Two uprights of a conveyor stand need a member between them to keep them square and parallel.

- The uprights' facing sides are 40 mm wide and 360 mm apart. Their corners are rounded to 3 mm, which leaves 34 mm flat.
- Heights are from the uprights' lower ends. Clamp knobs reach up to 85 mm, and guide plates begin at 210.3 mm; the member goes between. Each facing side has a 5 mm vent hole on its centre line at 195.3 mm, which must open into the member.
- Moving links come within 22.5 mm of the uprights' centre plane, just above that upper limit.
- Worst load: 100 N sideways on one castor, up to 600 mm below the member.
- Indoor use, same finish as the uprights; 10,000 a year.

The sideways push bends the joint by 100 N × 0.6 m = 60 N m. A 40 × 30 mm tube with a 1.2 mm wall, 30 mm upright, has a section modulus of about 1,540 mm³, rounded corners included. That gives 39 MPa, so mild steel S235 is ample and a thicker wall would only add weight.

The 40 mm width matches the uprights and stays clear of the moving links. The tube is sawn square to 360 mm and needs no other cut. MIG welds close both ends against the uprights, so the vent has to be in the upright's wall. At the uprights' rounded corners the weld fills a gap that widens from 0.6 to 3 mm across the thickness of the tube's side walls. Powder coat goes on after welding.

CAD program (CadQuery, mm):

```python
"""Crossbar, drawn on end: its length runs along Z from one upright's face at Z = 0, and its 30 mm height lies along Y.

In the stand its centre line is 195.3 mm above the uprights' lower ends.
"""

import cadquery as cq

WIDTH = 440
LEG = 40
TUBE_R = 3
BAR_H = 30
BAR_WALL = 1.2
LEG_Y = (WIDTH - LEG) / 2
FACE_Y = LEG_Y - LEG / 2  # the legs' inner faces
w = LEG
h = BAR_H
wall = BAR_WALL
length = 2 * FACE_Y

bore = (
    cq.Workplane("XY")
    .rect(w - 2 * wall, h - 2 * wall)
    .extrude(length)
    .edges("|Z")
    .fillet(TUBE_R - wall)
)

result = (
    cq.Workplane("XY")
    .rect(w, h)
    .extrude(length)
    .edges("|Z")
    .fillet(TUBE_R)
    .cut(bore)
)
```
